- Job: carry the moving contact of a vacuum interrupter and lead 630 A out to a flexible conductor.
- Datum: the stem's lower end, measured upward.
- An M20 × 1.5 nut between 16 and 32 mm takes off the current; its lock nut sits below it.
- A steel link enters the lower end with an M10 stud, 20 mm deep. It clamps with about 6 kN and pulls with 4.5 kN at each trip, both estimates.
- With the contacts open, a fixed guide spans 47 to 74 mm. Its hole narrows to 24.2 mm, with two flats 21.2 mm apart. The stem rises 8 mm to close, and 2 mm more as contacts wear.
- A shield with a 24.1 mm hole seats from below at 109.5 mm and carries a bellows that must not be twisted.
- The contact's back lies at 130 mm, with a recess 16 mm across and 3 mm deep.
- Joined in a vacuum furnace; 25,000 operations; 3,600 a year.

I turn this stem from oxygen-free copper bar; its widest part is a collar of only 31 mm. Copper with oxygen in it would spoil the vacuum.

The M20 thread root is the tightest section that carries the full current: 259 mm², or 630/259 = 2.4 A/mm². The M10 hole is 25 mm deep and ends inside the nut's length, where part of the current has already left.

The furnace softens the copper, so the link gets two diameters of thread. Even if clamp and pull add up, they shear that thread at 10,500/(π × 10 × 20) = 17 MPa.

Two milled flats, 21 mm apart on the 24 mm shank, key the stem to its guide and keep torque off the bellows. They run from 37 to 79 mm, which covers the guide over the 8 mm stroke and 2 mm of wear.

A 31 mm collar gives the shield a square shoulder. Above it, a 28 mm head backs the contact, and a 15.9 mm spigot centres it for brazing.

The part in FreeCAD (millimetres):

```python
"""Moving stem."""

import FreeCAD as App
import Part
from FreeCAD import Vector

GAP = 8
BOTTLE_Z = 422
CERAMIC_L = 73
SEAL_RING_T = 1
SHIELD_T = 1
BRAZE_GAP = 0.05
END_CAP_H = 6.5
END_CAP_T = 1.5
SEAL_COLLAR_H = 6
CERAMIC_END = SEAL_RING_T / 2 + CERAMIC_L
BOTTLE_HALF = CERAMIC_END + SEAL_COLLAR_H
BOTTLE_BOTTOM = BOTTLE_Z - BOTTLE_HALF - END_CAP_H
CONTACT_T = 8
SPIGOT_D = 16
SPIGOT_H = 3
MOVING_FACE = BOTTLE_Z - GAP / 2
STEM_D = 24
STEM_FLATS = 21
STEM_HEAD = 28
STEM_COLLAR = 31
STEM_THREAD = 20
STEM_THREAD_L = 37
BELLOWS_L = 50
BELLOWS_Z = BOTTLE_BOTTOM + END_CAP_T + SHIELD_T
BELLOWS_TOP = BELLOWS_Z + BELLOWS_L
GUIDE_RING_T = 6
GUIDE_L = 24
GUIDE_Z = BOTTLE_BOTTOM - GUIDE_RING_T
STEM_END = 280
STEM_FLATS_L = GUIDE_Z + GUIDE_L + 5 - STEM_END
LINK_STUD = 20
LINK_TAP = LINK_STUD + 5


def profile(*corners):
    """Half the section of a round piece, as (r, z)."""
    points = [Vector(r, 0, z) for r, z in corners]
    return Part.Face(Part.makePolygon(points + points[:1]))


head, top, spigot = BELLOWS_TOP + SHIELD_T - STEM_END, MOVING_FACE - CONTACT_T - STEM_END, SPIGOT_D / 2 - BRAZE_GAP
stem = profile((0, 0), (STEM_THREAD / 2 - 1, 0), (STEM_THREAD / 2, 1), (STEM_THREAD / 2, STEM_THREAD_L), (STEM_D / 2 - 1, STEM_THREAD_L),
               (STEM_D / 2, STEM_THREAD_L + 1), (STEM_D / 2, head), (STEM_COLLAR / 2, head), (STEM_COLLAR / 2, head + 3), (STEM_HEAD / 2, head + 5),
               (STEM_HEAD / 2, top), (spigot, top), (spigot, top + SPIGOT_H - 0.1), (0, top + SPIGOT_H - 0.1)
               ).revolve(Vector(0, 0, 0), Vector(0, 0, 1), 360)
for x in (-STEM_D, STEM_FLATS / 2):  # flats that keep torque off the bellows
    stem = stem.cut(Part.makeBox(STEM_D - STEM_FLATS / 2, 2 * STEM_D, STEM_FLATS_L, Vector(x, -STEM_D, 0)))
stem = stem.cut(Part.makeCylinder(5, LINK_TAP))

result = stem
Part.show(result)
```
